- Outer ring of a motor's rotor: holds 42 magnets and closes their magnetic circuit.
- Datum: the underside of the rotor cap's rim, 79 mm across. Depths run down from it.
- The cap's spigot, 76.06 mm in diameter, reaches to depth 3.6 mm and carries the ring.
- Magnets lie from depth 2.6 to 16.6 mm, with outer faces at radius 37.95 mm, poles alternating.
- Each magnet sends at most about 70 µWb, half of it to each neighbour.
- Fixed housing, also 79 mm across, begins at depth 19.8 mm. Soldered wire ends reach radius 36.9 mm below depth 18 mm.
- 3.7 N·m peak, 520 rpm; indoor air.
- 1,000 needed a year.

This ring has to be magnetic steel, and its wall follows from the flux. Half a magnet's flux through 1.5 × 14 mm is 35 / 21 = 1.7 T, which S355 carries. A 1 mm wall would need 2.5 T and saturate.

That gives 79 mm outside and 76 mm inside. The bore presses on the spigot with 0.06 mm of interference and leaves 0.05 mm behind the magnets for adhesive. A chamfer of 0.3 mm leads it on.

The ring is 19 mm long, so it runs 0.8 mm clear of the housing. Below the magnets, where no flux passes, the bore opens to 77 mm and gives the wire ends another half millimetre.

It is turned inside and outside on the end of a tube, then parted off and faced. An electrocoat protects the outside; the bore is masked to keep the fit.

CAD program (CadQuery, mm):

```python
"""Rotor ring. Its lower end, at depth 19 mm, is z = 0; its upper end, at z = 19, meets the rim of the cap."""

import cadquery as cq

BODY_D = 79
HEIGHT = 36
ROTOR_H = 21.3
RIM_H = 2.3
LEAD_IN = 0.3
SEAM = 0.15
RING_ID = 76
SKIRT_ID, SKIRT_H = 77, 1.8  # below the magnets the ring carries no flux, and is thinner
RING_Z = HEIGHT - ROTOR_H
SEAM_Z = HEIGHT - RIM_H

ring = (
    cq.Workplane("XZ")
    .polyline([
        (BODY_D / 2, 0),
        (BODY_D / 2, SEAM_Z - RING_Z),
        (RING_ID / 2, SEAM_Z - RING_Z),
        (RING_ID / 2, SKIRT_H + (SKIRT_ID - RING_ID) / 2),
        (SKIRT_ID / 2, SKIRT_H),
        (SKIRT_ID / 2, 0),
    ])
    .close()
    .revolve(360, (0, 0, 0), (0, 1, 0))
)
ring = ring.faces("<Z").edges().chamfer(SEAM)
ring = ring.faces(">Z").edges(cq.selectors.RadiusNthSelector(-1)).chamfer(SEAM)
ring = ring.faces(">Z").edges(cq.selectors.RadiusNthSelector(0)).chamfer(LEAD_IN)

result = ring
```
